Design the seat of a toddler's chair, the piece that locates all the others; 300 are needed a year. Positions are (across, rearward) in mm from the midpoint between the front legs. Four upright legs with 34 mm shoulders bear on its underside: the front pair at (±112, 0) with tenons 24.9 mm across and 10.5 long, which must not show on top, and the rear pair at (±98.3, 223.6) with 21.9 mm tenons that pass right through. The back's two upright tenons, 13.9 × 11.9 mm with the long side across and the corners rounded to 3.45 mm, pass through at (±98.7, 200). Three 15.9 mm spindle ends enter the top at (0, 224.3) and (±52, 224.3) and pass through, all leaning 3° back and the outer two 2° outward. It carries 500 N, 24 N m from a rear leg and 26 N m from the back when it is pushed rearward, in rooms at 30 to 65 % humidity, and must fit a carton 320 mm square.

The leg spacing must not change with the seasons, so I use birch plywood, which hardly moves across its width. Its 15 mm thickness is set by the front legs: 10.5 mm of tenon, 0.5 mm of room for glue and 4 mm of wood left on top.

The outline is 280 mm wide in front, 240 mm behind and 275 mm deep. That leaves 7.9 mm of wood outside each rear leg hole and 10.7 mm behind the spindles. Between a rear leg hole and the mortise ahead of it there is 6.6 mm.

The leg holes and mortises are square to the sheet, so the CNC router cuts them with the outline. The mortises have 3.5 mm corner radii for the cutter. Only the three slanted 16 mm holes need a drilling jig. A 0.5 mm chamfer at each leg hole leads the tenon in, and the seat's edges are rounded to 1.5 mm.

CAD program (FreeCAD, mm):

```python
"""Seat. The underside is at z = 0 and the midpoint between the front legs at (0, -109); +y is rearward."""

from math import cos, radians, sin, tan

import FreeCAD as App
import Part
from FreeCAD import Vector

PLY = 15  # birch plywood, for seat and hoop
EDGE_R = 1.5
FRONT_TENON = (25, 10.5, 0)  # blind: stretchers brace a front leg both ways
REAR_TENON = (22, PLY, 0)  # through the seat and wedged, then sanded flush and painted over
FOOT_TENON = (16, PLY + 1.5, 1)  # a spindle's lower end, through the seat and wedged from below
TOP_TENON = (9, 12, 1)  # a spindle's upper end
GLUE_ROOM = 0.5  # above a leg tenon's end
LEAD_IN = 0.5  # added to a leg hole's radius at the underside
DRILL_START = 5  # clear of the wood, above a hole's mouth
SEAT_W, SEAT_REAR_W = 280, 240
SEAT_FRONT, SEAT_REAR = -141, 134
SEAT_SIDE = [(SEAT_W / 2, SEAT_FRONT, 48), (SEAT_W / 2, -62, 250),
             (SEAT_REAR_W / 2, 25, 250), (SEAT_REAR_W / 2, SEAT_REAR, 24)]
LEG_PITCH = 224  # across the front and along each side
SIDE_ANGLE = 3.5  # the sides close in toward the rear
FRONT_X, FRONT_Y = LEG_PITCH / 2, -109
REAR_X = FRONT_X - LEG_PITCH * sin(radians(SIDE_ANGLE))
REAR_Y = FRONT_Y + LEG_PITCH * cos(radians(SIDE_ANGLE))
HOOP_H = 279
HOOP_FOOT_W = 216
HOOP_BAND = 17
HOOP_Y = 92
HOOP_LEAN, HOOP_SPLAY = 8, 6
MORTISE_X, MORTISE_Y, MORTISE_R = 14, 12, 3.5  # each post is tenoned through the seat and wedged
SPINDLE_PITCH = 52  # on the seat
SPINDLE_LEAN, SPINDLE_FAN = 3, 2
CROWN_AT = HOOP_H - HOOP_BAND + TOP_TENON[1] / 2 - TOP_TENON[2]  # the top tenons cross the hoop's middle plane here
SPINDLE_Y = HOOP_Y + CROWN_AT * sin(radians(HOOP_LEAN - SPINDLE_LEAN)) / cos(radians(SPINDLE_LEAN))
SEAT_BIT = FOOT_TENON[:2]
LEGS_XY = [(s * x, y) for x, y in ((FRONT_X, FRONT_Y), (REAR_X, REAR_Y)) for s in (-1, 1)]
LEG_HOLES = [(x, y, d, length + GLUE_ROOM)
             for (x, y), (d, length, _) in zip(LEGS_XY, 2 * [FRONT_TENON] + 2 * [REAR_TENON])]
MORTISES_XY = [(s * (HOOP_FOOT_W - HOOP_BAND - PLY * tan(radians(HOOP_SPLAY))) / 2,
                HOOP_Y - PLY / 2 * tan(radians(HOOP_LEAN))) for s in (-1, 1)]  # on the posts' centre lines
SEAT_SOCKETS = [App.Placement(Vector(i * SPINDLE_PITCH, SPINDLE_Y, PLY),
                              App.Rotation(Vector(1, 0, 0), -SPINDLE_LEAN)
                              * App.Rotation(Vector(0, 1, 0), i * SPINDLE_FAN)) for i in (-1, 0, 1)]


def is_level(edge):
    """Whether an edge's ends are at the same height."""
    return abs(edge.Vertexes[0].Z - edge.Vertexes[-1].Z) < 1e-6


def seat_blank():
    """The seat's board, with its corners rounded in plan."""
    right = [Vector(x, y, 0) for x, y, _ in SEAT_SIDE]
    left = [Vector(-p.x, p.y, 0) for p in reversed(right)]
    outline = Part.makePolygon(right + left + right[:1])
    blank = Part.Face(outline).extrude(Vector(0, 0, PLY))
    for x, y, radius in SEAT_SIDE:
        for s in (-1, 1):
            corner = Vector(s * x, y, PLY / 2)
            edge = min(blank.Edges, key=lambda e: e.CenterOfMass.distanceToPoint(corner))
            blank = blank.makeFillet(radius, [edge])
    return blank


def leg_hole(x, y, d, depth):
    """The wood removed for a leg's tenon, from the underside up."""
    mouth = Part.makeCone(d / 2 + LEAD_IN, d / 2, LEAD_IN, Vector(x, y, 0))  # leads the tenon in
    bore = Part.makeCylinder(d / 2, depth - LEAD_IN, Vector(x, y, LEAD_IN))
    return mouth.fuse(bore)


seat = seat_blank()
seat = seat.makeFillet(EDGE_R, [e for e in seat.Edges if is_level(e)])

for x, y, d, depth in LEG_HOLES:
    seat = seat.cut(leg_hole(x, y, d, depth))

for x, y in MORTISES_XY:
    mortise = Part.makeBox(MORTISE_X, MORTISE_Y, PLY, Vector(x - MORTISE_X / 2, y - MORTISE_Y / 2, 0))
    mortise = mortise.makeFillet(MORTISE_R, [e for e in mortise.Edges if not is_level(e)])
    seat = seat.cut(mortise)

bit_d, bit_depth = SEAT_BIT
for socket in SEAT_SOCKETS:
    drill = Part.makeCylinder(bit_d / 2, bit_depth + DRILL_START, Vector(0, 0, -bit_depth))
    drill.Placement = socket.multiply(drill.Placement)
    seat = seat.cut(drill)

result = seat
Part.show(result)
```
